A cover is wanted for the rear of a robot's wrist joint, over its drive board and wires.

Datum: where the barrel's rim plane crosses its axis, measured outward.
- Barrel: 78 mm outside, 70 mm inside. The rim leans 15°, further out on the side of the joint's port. A foam seal needs a gap of 1.1 mm along the axis.
- Three M3 threaded pillars end at 10.6 mm, on a 52 mm circle, at 60°, 180° and 300° from the port side.
- Wires loop out to 11 mm.
- On one joint in three, a camera bracket stands on the cover. Its foot leans 11° the same way as the rim and crosses the axis at 23 mm. Its 6 mm pegs reach down the screw holes, and longer screws hold both.

It sees knocks from twigs, and IP54. Sixty a year, without a mould.

Two different slants, inner columns and deep screw holes would need a costly mould. Printed in PA12 powder they cost nothing extra, and the nylon takes knocks.

The shell is 2.5 mm thick and 78 mm across, flush with the barrel. Its end face leans 11° and crosses the axis at 23 mm, as the bracket's foot asks, with its edge rounded to 5 mm. Inside, that clears the wires even on the low side.

A lip of 68.8 mm reaches 3 mm into the bore and guides the cap on, with 0.6 mm of play all round. The screws centre it, with 0.2 mm all round in their 3.4 mm holes. The pillars take the screw load, so the seal is pressed to its set gap and no further.

Three columns of 9.6 mm stand on the pillars. Each has a 3 mm floor under the screw head and a 6.5 mm pocket above it, wide enough for the bracket's pegs.

The screw holes open inside the foam seal. With bare screws the cap would miss IP54: water can stand in a pocket and creep past the screw to the board. So each screw gets a ring of silicone under its head when the cap is fitted, which seals the 1 mm of seat between the hole and the head's edge. With the bracket on, the end of each peg gets a ring too, as water also runs down outside the peg. The silicone is a neutral-cure one, which gives off no acid to attack the board, and it is laid anew whenever the cap has been off.

The model, in build123d:

```python
"""Small cap. The origin is where the joint's two axes cross; x points to the port and outward is -z, so the brief's datum lies at z = -33."""

from functools import cache
from math import cos, radians, sin
from types import SimpleNamespace as Sizes
from build123d import *

CLEAR = {3: 3.4, 4: 4.5, 5: 5.5, 6: 6.6, 6.35: 7, 8: 9, 10: 11, 12: 13}
CAP_HEAD = {3: 5.5, 4: 7, 5: 8.5, 6: 10, 8: 13}  # ISO 4762
SEAM_GAP = 1
RIM_SLANT = 15
CAP_SLANT = 11
CAP_WALL = 2.5
CAP_GAP = 1.1
WAVE = Sizes(room=1.3, high=1.6)  # a wave washer preloads the motor's bearings through the rear one, whose outer ring slides
LARGE = Sizes(name="Large", d=120, wall=5, out=68, side=72.5, port=116, rim=-48, top=-78, edge=7, blend=4,
              socket=104, throat=100, spigot=12, band=10.5, seam_screw=4, seam_long=12, seam_at=5.5, screws=8,
              # the inside, from the reducer to the cap
              ring=(26, 35), reducer=(41, 56), reducer_circle=102, reducer_long=30, output=92, output_circle=77, flex=61,
              reducer_screws=12, output_screws=16, output_start=11.25, input_pilot=90, output_pilot=68,
              web=6, output_long=12, case=88, pillar_circle=82, stator=(76, 46, 0, 29), case_end=-4.5, plate=5.5,
              seal=(112, 6), wave=(31, 36.5, 0.4), preload=55,
              bearing=(25, 37, 7), lip=1.5, shaft_bore=18, shaft_end=24, flats=22.4, rotor_seat=30, bush=(17, 19, 8),
              brake=(70, 16, 3), pillar=22, code=56, code_track=24.3, tube=(17, 14), board=88, board_hole=20,
              lead=(34.5, 4.2), lead_slot=6, wire=3.3, plug=(5.5, 7), plug_hole=2.4, twins_at=36.5, motor_at=39,
              rated=87, peak=200, speed=150)
SMALL = Sizes(name="Small", d=78, wall=4, out=53, side=49.5, port=75, rim=-33, top=-56, edge=5, blend=3,
              socket=66, throat=62, spigot=9, band=8, seam_screw=3, seam_long=10, seam_at=4, screws=8,
              # the inside, from the reducer to the cap
              ring=(20, 27), reducer=(32, 44), reducer_circle=64, reducer_long=25, output=54, output_circle=44, flex=36,
              reducer_screws=8, output_screws=8, output_start=0, input_pilot=48, output_pilot=38,
              web=4, output_long=10, case=58, pillar_circle=52, stator=(46, 27, 4, 23), case_end=-0.5, plate=3.5,
              seal=(72, 4), wave=(21, 25.5, 0.3), preload=35,
              bearing=(17, 26, 5), lip=1, shaft_bore=11, shaft_end=16.4, flats=15.2, rotor_seat=21, bush=(10, 12, 6),
              brake=(44, 11, 2), pillar=18, code=30, code_track=11.24, tube=(10, 8), board=59, board_hole=12,
              lead=(20.2, 2.5), lead_slot=4, wire=2.2, plug=(4, 6), plug_hole=1.5, twins_at=22, motor_at=25,
              rated=10, peak=35, speed=180)
PILLAR_ANGLES, TOP_PILLAR, BOARD_T, CAP_SEAT = (60, 180, 300), 18, 1.6, 3
PILOT, PILOT_PLAY = 3, 0.3  # depth of the reducer's two centring recesses, and the room at their floors
CODE = Sizes(gap=1.3, thick=2, hub=5, wall=4, lip=1, screw_angle=160)
for m in (LARGE, SMALL):
    m.bore, m.face = m.d - 2 * m.wall, m.out - SEAM_GAP
    m.front_bearing = m.reducer[0] - m.lip - m.bearing[2]
    m.plate_back = m.case_end - m.plate
    m.rear_bearing = m.plate_back + m.lip + WAVE.room
    m.seal_seat = m.face - 0.5 - m.seal[1]
    m.pillar_foot = m.plate_back - m.brake[2]
    m.board_front = m.pillar_foot - m.pillar
    m.board_back = m.board_front - BOARD_T
    m.shaft_back = m.board_front + CODE.gap + CODE.thick
    m.tube_end = m.board_back - CODE.gap - CODE.thick - CODE.hub
    m.tube_seat, m.flange_foot = m.tube[0] + 1, m.face - PILOT + PILOT_PLAY
    m.cap_foot = m.board_back - TOP_PILLAR


def section(*corners):
    """Half section for a revolve about Z, from corners (diameter, z) or (diameter, z, chamfer)."""
    spots, points = [Vector(c[0] / 2, c[1]) for c in corners], []
    for k, corner in enumerate(corners):
        here, neighbours = spots[k], (spots[k - 1], spots[(k + 1) % len(spots)])
        points += [here + (other - here).normalized() * corner[2] for other in neighbours] if len(corner) > 2 else [here]
    with BuildSketch(Plane.XZ) as half:
        Polygon(*points, align=None)
    return half.sketch


@cache
def cutter(*corners):
    with BuildPart() as tool:
        revolve(section(*corners), Axis.Z)
    return tool.part


def counterbored(d, seat, depth):
    """A hole for an ISO 4762 screw, whose head bears at seat below each location."""
    pocket = CAP_HEAD[d] + 1
    add(cutter((0, 1), (pocket, 1), (pocket, -seat), (CLEAR[d], -seat), (CLEAR[d], -depth), (0, -depth)), mode=Mode.SUBTRACT)


def polar(radius, angle, centre=(0, 0)):
    return centre[0] + radius * cos(radians(angle)), centre[1] + radius * sin(radians(angle))


def pillars(m, z):
    return [Pos(*polar(m.pillar_circle / 2, a), z) for a in PILLAR_ANGLES]


def slanted(z, angle):
    """A plane of the cap, which leans away from the side port."""
    return Plane(Pos(0, 0, z) * Rot(0, angle, 0))


FLIP = Rot(180, 0, 0)
TO_ZERO = (Align.CENTER, Align.CENTER, Align.MAX)


def cap(m):
    lip, seat, face = m.bore - 1.2, m.cap_foot - CAP_SEAT, m.rim - CAP_GAP
    with BuildPart() as outside:
        Cylinder(m.d / 2, 2 * m.d, align=TO_ZERO)
        split(bisect_by=slanted(m.top, CAP_SLANT))
        fillet(outside.faces().filter_by(GeomType.PLANE).sort_by(Axis.Z)[0].edges(), m.edge)
    with BuildPart() as room:
        Cylinder(m.d / 2 - CAP_WALL, 2 * m.d, align=TO_ZERO)
        split(bisect_by=slanted(m.top + CAP_WALL, CAP_SLANT))
        fillet(room.faces().filter_by(GeomType.PLANE).sort_by(Axis.Z)[0].edges(), m.edge - CAP_WALL)
        split(bisect_by=slanted(face - CAP_WALL, RIM_SLANT), keep=Keep.BOTTOM)
        with Locations(*pillars(m, m.cap_foot)):
            Cylinder(4.8, m.d, align=TO_ZERO, mode=Mode.SUBTRACT)
    with BuildPart() as pilot:
        Cylinder(lip / 2, 2 * m.d, align=TO_ZERO)
        split(bisect_by=slanted(m.rim + 3, RIM_SLANT), keep=Keep.BOTTOM)
        split(bisect_by=slanted(face - 1, RIM_SLANT))
    with BuildPart() as bore:
        Cylinder(lip / 2 - 1.3, 2 * m.d, align=TO_ZERO)
        split(bisect_by=slanted(face - CAP_WALL - 1, RIM_SLANT))
        with Locations(*pillars(m, m.cap_foot)):
            Cylinder(4.8, m.d, align=TO_ZERO, mode=Mode.SUBTRACT)
    with BuildPart() as shell:
        add(outside.part)
        split(bisect_by=slanted(face, RIM_SLANT), keep=Keep.BOTTOM)
        add(pilot.part)
        add([room.part, bore.part], mode=Mode.SUBTRACT)
        with Locations(*[place * FLIP for place in pillars(m, seat - m.d / 2)]):
            counterbored(3, m.d / 2, m.d / 2 + CAP_SEAT + 1)  # screw heads and bracket pegs are bedded in neutral-cure silicone
    return shell.part


@cache
def make_small_cap():
    return cap(SMALL)


result = make_small_cap()
```
